In a robot's lift, a bridge raises a turning shaft through a pair of bearings, and this cap keeps them in their seat. Measured from the bridge's top face on the shaft's axis, the upper outer ring, 42 mm outside and about 34 mm inside, stands 0.3 mm proud; a 30 mm lock nut turns with the shaft from there to 8 mm higher; and four M3 threads lie on a 50 mm circle in a round boss of 58 mm. The lift pushes down through the cap with up to 1,053 N, 200 times a year one is fitted, and the surroundings are dry.

The cap must press on the outer ring only and let the lock nut turn. A flat ring does both: its 37 mm bore clears the nut by 3.5 mm all round and still bears on the outer ring from 38 mm outward.

The underside is plain. As the ring stands 0.3 mm proud, the cap meets it before it meets the bridge, so the screws always clamp the bearings and no step has to be turned to a close depth.

Each of the four M3 screws takes about 1,053 / 4 = 263 N from the lift, well within an M3. The ring is 5 mm thick, so that it bends little between the screws and the bearing, which lie only 4 mm apart in radius. The outside matches the 58 mm boss. It is turned from aluminium tube, parted off, faced and drilled, with 0.5 mm chamfers.

The model, in build123d:

```python
"""Bridge bearing cap. z = 0 is its underside, which lies on the outer ring, 0.3 above the bridge's top face."""

import math
from typing import NamedTuple
from build123d import *

LEAD_IN = 0.5
CLEARANCE = {3: 3.4, 4: 4.5, 5: 5.5, 6: 6.6, 8: 9}
COUNTERBORE = {3: 6, 4: 8, 5: 9, 6: 11, 8: 14}
DRILL_POINT = 140
UP, DOWN = 1, -1
BELOW = (Align.CENTER, Align.CENTER, Align.MAX)


class Holes(NamedTuple):
    """Like holes that start on the face at z and run UP or DOWN from it."""
    name: str
    spots: list
    z: float
    way: int
    d: float
    depth: float  # of the full diameter
    blind: bool = False
    thread: int = 0
    thread_depth: float = 0
    counterbore: float = 0
    counterbore_depth: float = 0
    countersink: float = 0
    ream: float = 0
    ream_depth: float = 0


def clearance(name, spots, z, way, m, depth, sunk=0):
    return Holes(name, spots, z, way, CLEARANCE[m], depth, counterbore=COUNTERBORE[m] if sunk else 0, counterbore_depth=sunk)


def bolt_circle(pcd, count, first=0, x=0):
    angles = [math.radians(first + k * 360 / count) for k in range(count)]
    return [(x + pcd / 2 * math.cos(a), pcd / 2 * math.sin(a)) for a in angles]


BRIDGE_W = 58
BRIDGE_LIP_D = 37
BRIDGE_CAP_T, BRIDGE_CAP_SPOTS = 5, bolt_circle(50, 4, 45)
BRIDGE_CAP_HOLES = clearance("screws", BRIDGE_CAP_SPOTS, BRIDGE_CAP_T, DOWN, 3, BRIDGE_CAP_T)


def drill(*tables, on=Plane.XY):
    """Cuts the holes out of the part that is being built."""
    for holes in tables:
        mouths = [on.location * Location((x, y, holes.z), (180 * (holes.way == UP), 0, 0)) for x, y in holes.spots]
        with Locations(*mouths):
            Cylinder(holes.d / 2, holes.depth, align=BELOW, mode=Mode.SUBTRACT)
            if holes.thread:
                Cylinder(holes.thread / 2, holes.thread_depth, align=BELOW, mode=Mode.SUBTRACT)
            if holes.counterbore:
                Cylinder(holes.counterbore / 2, holes.counterbore_depth, align=BELOW, mode=Mode.SUBTRACT)
            if holes.ream:
                Cylinder(holes.ream / 2, holes.ream_depth, align=BELOW, mode=Mode.SUBTRACT)
            if holes.countersink:
                Cone(0, holes.countersink / 2, holes.countersink / 2, align=BELOW, mode=Mode.SUBTRACT)
            if holes.blind:
                with Locations((0, 0, -holes.depth)):
                    Cone(0, holes.d / 2, holes.d / 2 / math.tan(math.radians(DRILL_POINT / 2)), align=BELOW, mode=Mode.SUBTRACT)


def corners(profile):
    """The (radius, z) corners of a turned section that is given as (diameter, z) or (diameter, z, chamfer)."""
    points, out = [Vector(p[0] / 2, p[1]) for p in profile], []
    for k, (here, given) in enumerate(zip(points, profile)):
        neighbours = (points[k - 1], points[(k + 1) % len(points)])
        out += [here + (other - here).normalized() * given[2] for other in neighbours] if len(given) > 2 else [here]
    return [(p.X, p.Y) for p in out]


def turned(profile):
    with BuildSketch(Plane.XZ) as section:
        Polygon(*corners(profile), align=None)
    return section.sketch


def ring(outside, bore, low, high, edge=LEAD_IN):
    return [(bore, low, edge), (outside, low, edge), (outside, high, edge), (bore, high, edge)]


def turned_part(profile, *tables, grooves=()):
    with BuildPart() as part:
        revolve(turned(profile), axis=Axis.Z)
        for _, d, low, width, outside in grooves:
            revolve(turned([(d, low), (outside + 1, low), (outside + 1, low + width), (d, low + width)]), axis=Axis.Z, mode=Mode.SUBTRACT)
        drill(*tables)
    return part.part


BRIDGE_CAP = ring(BRIDGE_W, BRIDGE_LIP_D, 0, BRIDGE_CAP_T)

result = turned_part(BRIDGE_CAP, BRIDGE_CAP_HOLES)
```
